Design the hub that carries two folding blades on a drone's motor; with four motors that makes 4,000 a year.

Datum: the rotor's axis, z = 0 on the motor's top face. The shaft stands 3 mm out of that face, 4.98 mm across. Two tapped M3 holes lie at y = ±7.

The blades pivot at x = ±12.5. Each has a root eye 3.6 mm thick with a 6.2 mm bore and a 7 mm radius, and between washers it fills 4.6 mm. From the eye the root runs out 14 mm wide to 9 mm from the pivot, then widens. It must swing by 101° either way. A flat plate closes the hub on top and is screwed down with M3 at both pivots and at y = ±7.

At 5,500 rpm each blade, 16 g with its centre 0.10 m out, pulls with about 530 N. Thrust is up to 34 N and torque 0.8 N m. Imbalance shows up at once in the camera's picture. Rain and dust are normal.

Balance asks that pivots, screw holes and centre bore agree, so I mill them all in one set-up, from 7075.

A base 3 mm thick sits on the motor. Its bore, reamed to 5 mm H7 in the same set-up, slides over the shaft's end and centres the hub. A 5.1 mm bore would be too loose for that: 0.12 mm of play would let it sit 0.06 mm off the axis, and some 44 g of hub, plate and blades would then shake with 0.9 N at 5,500 rpm. H7 leaves at most 0.016 mm, and so 0.23 N. Two pillars of 6 mm rise to 7.6 mm, 4.6 mm above the base, which is just what eye and washers fill. The blades turn on the pillars, not on screw threads.

Each pillar is drilled for M3, which leaves a 1.5 mm wall. Even without help from the top plate, 530 N halfway up makes 530 x 2.3 / 20 mm³ = 61 MPa, far below 7075's yield.

Between the pillars a bridge 8 mm wide rises to the same height. The two motor screws pass through it and clamp solid metal instead of bending the plate. It clears the blades' round eyes by 1.5 mm, so they can swing. The straight sides of the roots come closer as they turn and meet the bridge's round ends at about 101°, which ends the swing with nothing to spare.

CAD program (CadQuery, mm):

```python
"""Propeller hub."""

import math
import cadquery as cq

CLOSE_M3 = 3.2
SHAFT_D = 5
BLADE_PIVOT = 12.5
HUB_T, HUB_END_R, HUB_WAIST_R, HUB_SCREW_Y = 3, 7.5, 11, 7
PILLAR_D = 6
EYE_T = 3.6
WASHER_T = 0.5
HUB_H = HUB_T + EYE_T + 2 * WASHER_T


def polar(r, degrees):
    return r * math.cos(math.radians(degrees)), r * math.sin(math.radians(degrees))


HUB_SCREWS, PILLARS = [(0, -HUB_SCREW_Y), (0, HUB_SCREW_Y)], [(BLADE_PIVOT, 0), (-BLADE_PIVOT, 0)]

HUB_PILOT = SHAFT_D    # reamed H7, to centre the hub on the shaft's 4.98 mm
BRIDGE_W = 8


def hub_outline():
    a = math.degrees(math.acos((HUB_WAIST_R - HUB_END_R) / BLADE_PIVOT))
    (wx, wy), end = polar(HUB_WAIST_R, a), polar(HUB_END_R, a)
    ex, ey = BLADE_PIVOT + end[0], end[1]
    tip = BLADE_PIVOT + HUB_END_R
    return (
        cq.Workplane("XY")
        .moveTo(wx, wy)
        .lineTo(ex, ey)
        .threePointArc((tip, 0), (ex, -ey))
        .lineTo(wx, -wy)
        .threePointArc((0, -HUB_WAIST_R), (-wx, -wy))
        .lineTo(-ex, -ey)
        .threePointArc((-tip, 0), (-ex, ey))
        .lineTo(-wx, wy)
        .threePointArc((0, HUB_WAIST_R), (wx, wy))
        .close()
    )


hub_bridge = (
    cq.Workplane("XY")
    .slot2D(2 * HUB_SCREW_Y - 0.6 + BRIDGE_W, BRIDGE_W, 90)
    .extrude(HUB_H)
)
pillars = cq.Workplane("XY").pushPoints(PILLARS).circle(PILLAR_D / 2).extrude(HUB_H)

hub = (
    hub_outline()
    .extrude(HUB_T)
    .union(hub_bridge)
    .union(pillars)
)

holes = (
    cq.Workplane("XY").pushPoints(PILLARS).circle(3 / 2).extrude(HUB_H)
    .pushPoints(HUB_SCREWS).circle(CLOSE_M3 / 2).extrude(HUB_H)
    .pushPoints([(0, 0)]).circle(HUB_PILOT / 2).extrude(HUB_H)
)

result = hub.cut(holes)
```
